This shaft joins a mower's blade motor to its blade hub. It turns at 2,400 r/min.

Heights are from the spindle's mounting face, up positive.

- Two 30 × 62 × 16 mm ball bearings, at −53 to −37 and −9 to 7 mm, with a spacer between their inner rings.
- The motor's shaft ends in a tang 10 mm thick and 25 mm wide, from 12 to 24 mm. The motor's face is at 25 mm.
- The hub has a 25 H7 bore with an 8 mm keyway, from −84 to −53 mm. Its top bears on the lower inner ring, and an M12 bolt from below clamps the whole stack.
- Torque: 26 N m at peak.
- Worst case: one knife lost, 6 kN of side pull at −89 mm.
- 300 a year.

The bolt has to pull the hub, bearings and spacer up against something, so the shaft has a 38 mm head above the upper bearing. The head touches only the inner ring. A 10.1 mm slot, 12 mm deep, takes the motor's tang with 1 mm to spare underneath.

The upper seat is 30.01 mm for a light press. The rest is 30 mm, so the clamped lower bearing slides on. The step down to the hub's 24.98 mm seat lies 1 mm inside the lower bearing, and the end stops 2 mm inside the hub. The bolt therefore clamps the stack and not the shaft.

With a knife lost, the step carries 6 kN × 37 mm = 222 N m. Hollow for the M12 thread, it sees about 153 MPa, which C45 stands. Both bearing seats are turned in one chucking to keep them in line. The keyseat and slot are milled, and the shaft is blackened.

The model, in build123d:

```python
"""Spindle shaft."""

import math
from build123d import *

DRIVE_D = 25
KEY_W = 8
KEY_H = 7
KEY_DEPTH = 4
SPINDLE_BEARING, SHAFT_PRESS = (30, 62, 16), 0.01  # 6206-2RS: the upper on a k5 seat, the lower clamped on a js5 one
LOW_BEARING_Z = -53
SPINDLE_SPAN = 28
HIGH_BEARING_TOP = LOW_BEARING_Z + 2 * SPINDLE_BEARING[2] + SPINDLE_SPAN
SHAFT_HEAD, SHAFT_END, HUB_SEAT_D, TANG, TANG_SLOT = (38, 16), -82, 24.98, (10, 12), 10.1


def path(points, radii, closed=False):
    """A wire through points, with each corner rounded by its radius."""
    turns, count = [], len(points)
    for k, (p, r) in enumerate(zip(points, radii)):
        if not r or not closed and k in (0, count - 1):
            turns.append([p])
            continue
        a, b = (points[k - 1] - p).normalized(), (points[(k + 1) % count] - p).normalized()
        half = math.radians(a.get_angle(b)) / 2
        turns.append([p + a * (r / math.tan(half)), p + (a + b).normalized() * (r / math.sin(half) - r), p + b * (r / math.tan(half))])
    edges = []
    for k, turn in enumerate(turns):
        if len(turn) == 3:
            edges.append(Edge.make_three_point_arc(*turn))
        following = turns[(k + 1) % count][0]
        if (closed or k < count - 1) and (following - turn[-1]).length > 1e-6:
            edges.append(Edge.make_line(turn[-1], following))
    return Wire(edges)


def contour(corners, radius=0):
    """A sketch face through corners (u, v) or (u, v, radius)."""
    if sum(a[0] * b[1] - a[1] * b[0] for a, b in zip(corners, [*corners[1:], corners[0]])) < 0:
        corners = corners[::-1]
    return Face(path([Vector(c[0], c[1]) for c in corners], [c[2] if len(c) > 2 else radius for c in corners], closed=True))


def turned(corners):
    """A solid of revolution about z from corners (radius, z)."""
    return Solid.revolve(Plane.XZ * contour(corners), 360, Axis.Z)


def key_seat(length):
    """The room of a DIN 6885 A key that lies along z, about z = 0, in the +x side of a 25 mm shaft."""
    with BuildPart() as key:
        with BuildSketch(Plane.YZ.offset(DRIVE_D / 2 - KEY_DEPTH)):
            SlotOverall(length, KEY_W, rotation=90)
        extrude(amount=KEY_H)
    return key.part


BLADE_KEY = 22
BLADE_KEY_Z, SHAFT_TOP, SHAFT_TAP = (LOW_BEARING_Z + SHAFT_END) / 2 - 1, HIGH_BEARING_TOP + SHAFT_HEAD[1], 30
PRESS_FROM = HIGH_BEARING_TOP - SPINDLE_BEARING[2] - 1

r, tight, seat, end = SPINDLE_BEARING[0] / 2, (SPINDLE_BEARING[0] + SHAFT_PRESS) / 2, LOW_BEARING_Z + 1, HUB_SEAT_D / 2
with BuildPart() as shaft:
    add(turned([(0, SHAFT_TOP), (SHAFT_HEAD[0] / 2, SHAFT_TOP), (SHAFT_HEAD[0] / 2, HIGH_BEARING_TOP), (tight, HIGH_BEARING_TOP), (tight, PRESS_FROM), (r, PRESS_FROM), (r, seat + 1), (r - 1, seat),
                (end, seat), (end, SHAFT_END + 1), (end - 1, SHAFT_END), (6, SHAFT_END), (6, SHAFT_END + SHAFT_TAP), (5.1, SHAFT_END + SHAFT_TAP), (5.1, SHAFT_END + SHAFT_TAP + 6), (0, SHAFT_END + SHAFT_TAP + 8)]))
    add(key_seat(BLADE_KEY).moved(Pos(0, 0, BLADE_KEY_Z)), mode=Mode.SUBTRACT)
    with Locations((0, 0, SHAFT_TOP)):
        Box(SHAFT_HEAD[0] + 2, TANG_SLOT, 2 * TANG[1], mode=Mode.SUBTRACT)

result = shaft.part
```
